- Upright in the rear wall of a wafer stepper's chamber. Two stand in each machine, so 80 a year are needed.
- Datum: the vertical seam that the upright backs, the frame's outer face, and the top of the rail below.
- The rail ends at height 0 and a lintel begins at 812. Both are mild steel tubes, 50 deep from the outer face inward.
- The lintel's other end is held by a corner post. The lintel helps to carry a control rack of about 45 kg.
- One upright takes two weld-on hinges at heights 100 and 720. Each foot is 3 x 80, stands on edge on the outer face, and lies 4 to the door's side of the seam. The shut door's rim lands 6 from the seam on that side.
- The door's magnetic lock lets go at 60 N.
- Other panels end 2 from the seam.
- Behind the hinged upright, a sheet wall begins 52 from the outer face.
- Clean room, 23 °C.

The upright props the lintel, backs a panel seam and, in one of its two places, carries a door. Square tube of S235, 50 x 50 x 3, does all three. It is sawn to 812, welded between rail and lintel, and powder-coated with the frame.

The depth of 50 brings both faces flush with rail and lintel, and leaves 2 to the sheet wall behind. The width of 50 puts 25 on each side of the seam, so the door's rim, 6 away, lands well inside the edge.

Strength doesn't set the section. Even if one upright bore the whole rack, 440 N on 556 mm² is 0.8 MPa. A hinge foot pulls near the middle of a wall that spans 44 inside. With all 60 N on one foot, the wall sees 60 x 44 / 4 / (80 x 3² / 6) = 5.5 MPa, so it needs no backing plate.

There are no holes: the hinges are welded on, and no panel is screwed here.

The model, in OpenSCAD:

```openscad
// Rack jamb. x is measured from the seam; y and z are the machine's, with the frame's outer face at y = -715
// and the top of the rail below at z = 1230; y runs into the chamber.

$fn = 96;

REAR = -740;
SKIN = 25;
POST = 50;
WALL = 3;
FRAME_REAR = REAR + SKIN;
INNER_REAR = FRAME_REAR + POST;
REAR_WAIST = 1180;
REAR_BROW = 2092;
eps = 0.01;

module oblong(u0, u1, v0, v1, r = 0) {
    translate([u0, v0])
        if (r > 0)
            offset(r = r)
                translate([r, r])
                    square([u1 - u0 - 2 * r, v1 - v0 - 2 * r]);
        else
            square([u1 - u0, v1 - v0]);
}

// An upright square tube with rounded outer corners.
module box_tube(start, end, u0, u1, v0, v1, wall) {
    difference() {
        translate([0, 0, start])
            linear_extrude(height = end - start)
                oblong(u0, u1, v0, v1, wall);
        translate([0, 0, start - eps])
            linear_extrude(height = end - start + 2 * eps)
                oblong(u0 + wall, u1 - wall, v0 + wall, v1 - wall);
    }
}

module rack_jamb() {
    box_tube(REAR_WAIST + 50, REAR_BROW - 50, -POST / 2, POST / 2, FRAME_REAR, INNER_REAR, WALL);
}

rack_jamb();
```
